- Drives the hollow input shaft of a reducer in a robot's forearm joint, at half the motor's speed.
- Motor pulley: 16 teeth, HTD 5M, with a flange on the motor's side only. The belt is 9 wide.
- Datum: the end face of the input shaft. The belt's middle lies 14.75 outside it.
- Shaft: 42 outside, bore 29, six M3 threads on a 35.5 circle.
- A cable sleeve 28 in diameter passes through the middle and must not be touched.
- Torque 1.12 N m at peak; 1,500 rpm.
- The belt is slipped on from the motor's side after the pulley is fitted.
- 200 a year; enclosed, light and true-running.

Half speed from 16 teeth means 32, with a tip diameter of 49.8. At the pitch radius of 25.5 mm, 1.12 N m is only 44 N on the belt, so 6061 is strong enough and keeps the spinning mass down. I turn it from both sides, then cut the grooves and drill on the mill.

A 3 mm deep recess fits over the shaft's 42 mm end and centres the pulley, so the screws needn't. Six M3 screws pass through the full length. Their heads end 0.5 short of the bore, which stays at 29 and clears the sleeve by 0.5 all round.

The toothed rim is 10.5 wide for the 9 mm belt. It has one flange, 54 across, on the reducer's side. The motor pulley guards the other edge, and the belt can still be slipped on.

CAD program (CadQuery, mm):

```python
"""J4 pulley."""

import math
import cadquery as cq

CLEARANCE = {3: 3.4, 4: 4.5, 5: 5.5, 6: 6.6, 8: 9, 10: 11, 12: 13.5, 16: 18}  # ISO 273 medium

J4_BORE = 29
J4_INPUT = 42
J4_INPUT_RING = 35.5, 6  # diameter, count
BELT_PITCH = 5
BELT_LAND = 0.57
J4_PULLEY_TEETH = 32
GROOVE, GROOVE_DEPTH = 3.3, 2.2


def pitch_radius(teeth):
    return teeth * BELT_PITCH / (2 * math.pi)


def pulley_tip(teeth):
    return round(2 * (pitch_radius(teeth) - BELT_LAND), 1)


def grooves(teeth, low, high):
    return (
        cq.Workplane("XY", origin=(0, 0, low))
        .polarArray(pulley_tip(teeth) / 2 - GROOVE_DEPTH + 3, 0, 360, teeth)
        .slot2D(6, GROOVE)
        .extrude(high - low)
    )


J4_PULLEY_FACE = (9.5, 20)
J4_PULLEY_HUB, J4_PULLEY_FLANGE = 47, 54
J4_PULLEY = [(J4_BORE, 0), (J4_INPUT, 0), (J4_INPUT, -2.5), (J4_INPUT + 1, -3), (J4_PULLEY_HUB, -3), (J4_PULLEY_HUB, J4_PULLEY_FACE[0] - 1.5), (J4_PULLEY_FLANGE, J4_PULLEY_FACE[0] - 1.5),
             (J4_PULLEY_FLANGE, J4_PULLEY_FACE[0]), (pulley_tip(J4_PULLEY_TEETH), J4_PULLEY_FACE[0]), (pulley_tip(J4_PULLEY_TEETH), J4_PULLEY_FACE[1]), (J4_BORE, J4_PULLEY_FACE[1])]

pulley = (
    cq.Workplane("XZ")
    .polyline([(d / 2, z) for d, z in J4_PULLEY])
    .close()
    .revolve(360, (0, 0, 0), (0, 1, 0))
    .cut(grooves(J4_PULLEY_TEETH, *J4_PULLEY_FACE))
    .faces(">Z")
    .workplane(origin=(0, 0, 0))
    .polarArray(J4_INPUT_RING[0] / 2, 0, 360, J4_INPUT_RING[1])
    .hole(CLEARANCE[3], J4_PULLEY_FACE[1])
)

result = pulley
```
